A reception robot's right upper arm is closed by two half shells; this is the one that visitors see. From the middle of the shoulder seam, x points outward, z up the arm, and y from the parting plane to the visitor.

- Rear half: meets it at y = 0. It has a round hole of 5.8 at x 49, z −62, and 5.8 wide slots pointing at that hole at (28, 30), (18, −106) and (49, −106), all 1.4 deep. Screws of 2.9 come through their middles and reach y = 9.
- Arm tube: 20 outside, at x = 35, with a 4.2 cross hole along y at z = −62. The shells must neither slide nor turn on it.
- Shoulder: a 96 disc at x = 0. Elbow: a 59 collar whose top is at z = −162.5.
- Inside, a hub needs x 0 to 19 from z = 17 down to z = −28.5 and, for its clamp, x 19 to 54.5 from z = −22 down to z = −44; y up to 17, but only up to 10 beyond x = 45.5. From z = −124 down, the elbow's bracket is clamped on the tube and needs a radius of 21.5 round its axis, and of 26 from z = −152 down.
- The tube carries the loads. White, no screws in sight. 40 a year.

The shell only covers, so 2 mm of PA12 will do. Printing suits a free-form half that is needed 40 times a year; it is then filled and painted white.

It runs from the disc, where it is 97 wide, in to about 40 and out again to the collar, and stops at z = −162, half a millimetre above it.

Two ribs, 2.5 thick, at z = −62 and −106 sit round the tube with a bore of 20.2. A peg of 3.9 on the upper one enters the tube's cross hole, which fixes height and angle at once.

Four spigots, 5.4 wide and 1.2 high, stand on the parting plane. The one at (49, −62) fits the round hole and the others lie in the slots. So halves that have shrunk unequally still meet. Each spigot sits on an 8.5 boss with a 2.3 pilot hole, 9.5 deep, for the screw from behind. The visible face stays unbroken.

The part in build123d (millimetres):

```python
"""Right arm front."""

import functools
import math
from build123d import *

Y = Vector(0, 1, 0)
Z = Vector(0, 0, 1)


def sin(a):
    return math.sin(math.radians(a))


def cos(a):
    return math.cos(math.radians(a))


def tan(a):
    return math.tan(math.radians(a))


PILOT_HOLE = {2.2: 1.7, 2.9: 2.3}
BOSS_D = {2.2: 6, 2.9: 8.5, 3: 10, 4: 13}
SHRINK_SLOT = 0.8  # a slot between two long prints is so much longer than wide
PLAY = 0.2
ARM_OUT = 35
ARM_END = 162
ARM_WALL = 2
TUBE_D = 20
TUBE_WALL = 2
TUBE_PIN_HOLE = 4.2
ARM_RIBS, RIB_T, ARM_SEAT, SPIGOT = (62, 106), 2.5, 4, (5.4, 1.2)
ARM_SCREWS = [(28, 30), (49, -62), (18, -106), (49, -106)]
ARM_DATUM, ARM_HOLE = ARM_SCREWS[1], (3.6, 6.2)  # the spigot that locates the halves on each other; the rear one's holes for a screw and its head
ARM_ROWS = [  # inner edge out, down; outer edge out, down; half depth (from the middle of the shoulder seam)
    (0, 48.5, 0, -48.5, 48.5), (7, 48.5, 20, -47.5, 46), (12, 49.5, 39, -42, 43), (15, 51.5, 55, -26, 39), (17, 54.5, 63, -3, 35), (18.3, 59, 62.5, 25, 31),
    (18, 67, 57.5, 53, 27), (14, 87, 54.5, 82, 24.5), (8, 113, 56.5, 111, 25.5), (5, 139, 61.5, 137, 28), (5.5, 166, 65, 164, 29.7)]


def spot(at, way, x_dir=None):
    """A place whose z points along way."""
    return Plane(at, x_dir=x_dir, z_dir=way).location


def rod(at, way, d, length):
    return Solid.make_cylinder(d / 2, length, Plane(at, z_dir=way))


def block(x0, x1, y0, y1, z0, z1):
    return Solid.make_box(abs(x1 - x0), abs(y1 - y0), abs(z1 - z0), Plane((min(x0, x1), min(y0, y1), min(z0, z1))))


def turned(*points):
    """A solid of revolution about z from its half section, in (diameter, z)."""
    with BuildPart() as part:
        with BuildSketch(Plane.XZ):
            with BuildLine():
                Polyline([(d / 2, z) for d, z in points], close=True)
            make_face()
        revolve(axis=Axis.Z)
    return part.solid()


def counterbored(d, head, seat_z, start=-1):
    """A screw's hole up through a boss: d as far as the head's seat, and wide enough for the head from there out."""
    return turned((0, start), (d, start), (d, seat_z), (head, seat_z), (head, 100), (0, 100))


def shrink_slots(places, datum, wide):
    """Slots that point at the datum, so that two prints which have shrunk unequally still meet there."""
    with BuildSketch() as slots:
        for x, y in places:
            with Locations((x, y)):
                SlotOverall(wide + SHRINK_SLOT, wide, rotation=math.degrees(math.atan2(y - datum[1], x - datum[0])))
    return slots.sketch


def cut(*tools):
    """Takes the tools off the piece that is being built."""
    add(list(tools), mode=Mode.SUBTRACT, clean=False)


def even(rows, count, spans):
    """So many rows at even steps, on smooth curves through the given ones; the first columns, spans of them, measure the steps."""
    steps = [math.dist(a[:spans], b[:spans]) for a, b in zip(rows, rows[1:])]
    rates = [[(v - u) / h for u, v in zip(a, b)] for a, b, h in zip(rows, rows[1:], steps)]
    slopes = [rates[0], *([(p * k + q * h) / (h + k) for p, q in zip(a, b)] for a, b, h, k in zip(rates, rates[1:], steps, steps[1:])), rates[-1]]
    out = []
    for i in range(count):
        s, k = i * sum(steps) / (count - 1), 0
        while k < len(steps) - 1 and s > steps[k]:
            s, k = s - steps[k], k + 1
        t, h = s / steps[k], steps[k]
        out.append([(1 + 2 * t) * (1 - t) ** 2 * a + t * (1 - t) ** 2 * h * p + t * t * (3 - 2 * t) * b + t * t * (t - 1) * h * q
                    for a, b, p, q in zip(rows[k], rows[k + 1], slopes[k], slopes[k + 1])])
    return out


def reach(a, wide, deep, n):
    """Radius of a superellipse at the angle a."""
    return (abs(cos(a) / wide) ** n + abs(sin(a) / deep) ** n) ** (-1 / n)


def arch(p, q, bulge, n_p, n_q, mid=0.5, count=12):
    """Points of half a section, from p over the bulge to q."""
    p, q = Vector(p), Vector(q)
    centre, points = p + (q - p) * mid, []
    for k in range(count + 1):
        a = 180 * k / count
        r = reach(a, 1, 1, n_p if a < 90 else n_q)
        points.append(centre + ((p if a < 90 else q) - centre) * (r * abs(cos(a))) + bulge * (r * sin(a)))
    return points


def inset(arches, side, wall, ends):
    """The arches one wall further in; the first and last stay flat, and move in by ends."""
    moved = []
    for i, row in enumerate(arches):
        before, after = arches[max(i - 1, 0)], arches[min(i + 1, len(arches) - 1)]
        centre, new = (row[0] + row[-1]) / 2, []
        for k, p in enumerate(row):
            along = row[k + 1] - row[k - 1] if 0 < k < len(row) - 1 else side
            normal = along.cross(after[k] - before[k]).normalized()
            new.append(p + normal * math.copysign(wall, normal.dot(centre - p)))
        if i in (0, len(arches) - 1):
            way = (row[-1] - row[0]).cross(side).normalized()
            way *= math.copysign(1, way.dot((after if i == 0 else before)[len(row) // 2] - centre))
            new = [p + way * (ends[i > 0] - way.dot(p - centre)) for p in new]
        moved.append(new)
    return moved


def section_edge(points, side, draft=0.0):
    lean = (points[-1] - points[0]).normalized() * tan(draft)
    ways = [(lean + side) * (points[1] - points[0]).length, (lean - side) * (points[-1] - points[-2]).length]
    return Edge.make_spline(points, ways, parameters=list(range(len(points))), scale=False)


def half_body(arches, side, wall=0.0, ends=(-1, -1), draft=0.0):
    """A smooth solid through the arches, flat on its parting plane. With a wall: the room inside, which reaches 0.3 past that plane."""
    if wall:
        arches = [[row[0] - side * 0.3, *row[1:-1], row[-1] - side * 0.3] for row in inset(arches, side, wall, ends)]
    return Solid.make_loft([Wire([section_edge(row, side, draft), Edge.make_line(row[-1], row[0])]) for row in arches])


def arm_arches(side):
    return [arch((a, 0, -b), (c, 0, -d), Y * side * deep, 2, 2) for a, b, c, d, deep in even(ARM_ROWS, 22, 4)]


@functools.cache
def arm_shell(rear):
    """Half of the upper arm on the side of +y: the rear one takes the screws' heads, the front one their threads."""
    with BuildPart() as room:
        add(half_body(arm_arches(1), Y, ARM_WALL))
        cut(*(rod((x, -1, z), Y, BOSS_D[2.9], 60) for x, z in ARM_SCREWS))
        cut(*(block(0, 70, -2, 40, -z - RIB_T / 2, -z + RIB_T / 2) for z in ARM_RIBS))
    with BuildPart() as shell:
        add(half_body(arm_arches(1), Y))
        cut(room.part)
        cut(block(-10, 80, -10, 50, -ARM_END, -200), rod((ARM_OUT, 0, -50), -Z, TUBE_D + 0.2, 70))
        add([rod((ARM_OUT, TUBE_D / 2 - TUBE_WALL, -ARM_RIBS[0]), Y, TUBE_PIN_HOLE - 0.3, 6), rod((ARM_OUT, TUBE_D / 2 + 0.2, -ARM_RIBS[0]), Y, 6, 6)], clean=False)
        with Locations(*(spot((x, 0, z), Y) for x, z in ARM_SCREWS)):
            if rear:
                cut(counterbored(*ARM_HOLE, ARM_SEAT))
            else:
                add(rod((0, 0, 0.5), -Z, SPIGOT[0], SPIGOT[1] + 0.5), clean=False)
                cut(rod((0, 0, -2), Z, PILOT_HOLE[2.9], 11.5))
        if rear:
            wide, deep = SPIGOT[0] + 2 * PLAY, SPIGOT[1] + PLAY + 1
            cut(rod((ARM_DATUM[0], -1, ARM_DATUM[1]), Y, wide, deep))
            extrude(Plane.XZ.offset(1) * shrink_slots([p for p in ARM_SCREWS if p != ARM_DATUM], ARM_DATUM, wide), amount=deep, dir=Y, mode=Mode.SUBTRACT, clean=False)
    return shell.part


result = arm_shell(False)
```
